The head of a shaking toy robot should lean back 37 degrees and wobble sideways, by up to 10 degrees at the start of a run, then come back by itself. The head is a flat card of about 2 g, 88 mm wide and 51.5 mm high without its antenna, and is glued on by its back. Below it is the neck's flat top, with two pegs of 3 mm diameter, 1.2 mm high. With the rear peg as datum, the other is 8 mm forward, and the flat runs from 9 mm behind to 26 mm forward. Design what joins the two, so that a child can fit it with craft glue; we need 50,000 a year.

Card can be bracket and spring at once, so this is a strip 20 mm wide and 0.4 mm thick, folded to a zigzag. The foot, 24 mm long, is glued down over the pegs through two 3.2 mm holes; they set its place and keep it straight for the child. It fits them back to front as well, so the instructions must show the foot's sharp fold at the front.

From the foot's front edge the strip rises to the rear for 11.5 mm at 32 degrees, then returns forward for 17.5 mm at the same slope. The last fold sets the 37-degree lean, and 20 mm of strip is left to glue behind the head. The return is free on both faces, and twists to let the head sway.

The fold at the foot turns through 148 degrees, too sharp for a plain crease to stay down easily. Five slits of 2 mm take out half of its width.

CAD program (build123d, mm):

```python
"""Neck tab. The origin is the foot's left rear corner, on the neck's top; y points forward and z up.
The rear peg, the brief's datum, is at x = 10, y = 5. TAB_FRONT and PEGS_Y count from the toy's middle,
with forward negative: there the rear peg is at -4."""

from collections import namedtuple
from build123d import *

CARD = 0.4
CREASE_R = 0.4
CARD_PLAY = 0.2
HEAD_LEAN = 37
TAB_W, TAB_FRONT, TAB_FOOT, TAB_RISE, TAB_SLOPE = 20, -23, 24, 11.5, 32
TAB_RETURN = 17.5
TAB_GLUED = 20
TAB_SLITS, SLIT_L = 5, 2  # the sharp fold at its foot is perforated
PEG_D = 3
PEGS_Y = (-4, -12)
Panel = namedtuple("Panel", "sketch folds", defaults=[()])
Fold = namedtuple("Fold", "start end angle panel slits", defaults=[0])


def outline(*corners):
    with BuildSketch() as sketch:
        Polygon(*corners, align=None)
    return sketch.sketch


def fold_edge(plane, fold):
    """The plane of the next panel before it is folded."""
    start, end = plane.from_local_coords(fold.start), plane.from_local_coords(fold.end)
    return Plane(end, start - end, plane.z_dir)


def fold_axis(edge, angle):
    return Axis(edge.from_local_coords((0, 0, CARD + CREASE_R if angle > 0 else -CREASE_R)), edge.x_dir * (1 if angle > 0 else -1))


def folded(plane, fold):
    """The plane of the next panel after it is folded."""
    edge = fold_edge(plane, fold)
    axis, turn = fold_axis(edge, fold.angle), abs(fold.angle)
    way = Axis((0, 0, 0), axis.direction)
    return Plane(axis.position + (edge.origin - axis.position).rotate(way, turn), edge.x_dir, edge.z_dir.rotate(way, turn))


def bridges(fold):
    """The stretches of a crease that its slits leave standing."""
    length = (Vector(fold.end) - Vector(fold.start)).length
    ends = [0, *[length * (k + 0.5) / fold.slits + side * SLIT_L / 2 for k in range(fold.slits) for side in (-1, 1)], length]
    return list(zip(ends[::2], ends[1::2]))


def fold_up(panel, plane):
    """Adds a panel, its creases and all that hangs on them to the part being built."""
    extrude(plane * panel.sketch, CARD, dir=plane.z_dir)
    for fold in panel.folds:
        edge = fold_edge(plane, fold)
        for start, end in bridges(fold):
            section = Plane(edge.origin, edge.x_dir, -edge.y_dir) * outline((start, 0), (end, 0), (end, CARD), (start, CARD))
            revolve(section.face(), fold_axis(edge, fold.angle), abs(fold.angle))
        fold_up(fold.panel, folded(plane, fold))


def neck_tab_net():
    """A strip folded to a zigzag: foot, rise, return, and the end that is glued behind the head."""
    def strip(length, angle=None, following=None, slits=0):
        folds = [Fold((TAB_W, length), (0, length), angle, following, slits)] if following else []
        return Panel(outline((0, 0), (TAB_W, 0), (TAB_W, length), (0, length)), folds)

    back = strip(TAB_RETURN, 90 + HEAD_LEAN - TAB_SLOPE, strip(TAB_GLUED))
    rise = strip(TAB_RISE, 2 * TAB_SLOPE - 180, back)
    foot = strip(TAB_FOOT, 180 - TAB_SLOPE, rise, TAB_SLITS)
    with BuildSketch() as pierced:
        add(foot.sketch)
        with Locations(*[(TAB_W / 2, TAB_FRONT + TAB_FOOT - y) for y in PEGS_Y]):  # for the neck's pegs
            Circle((PEG_D + CARD_PLAY) / 2, mode=Mode.SUBTRACT)
    return Panel(pierced.sketch, foot.folds)


with BuildPart() as tab:
    fold_up(neck_tab_net(), Plane.XY)

result = tab.part
```
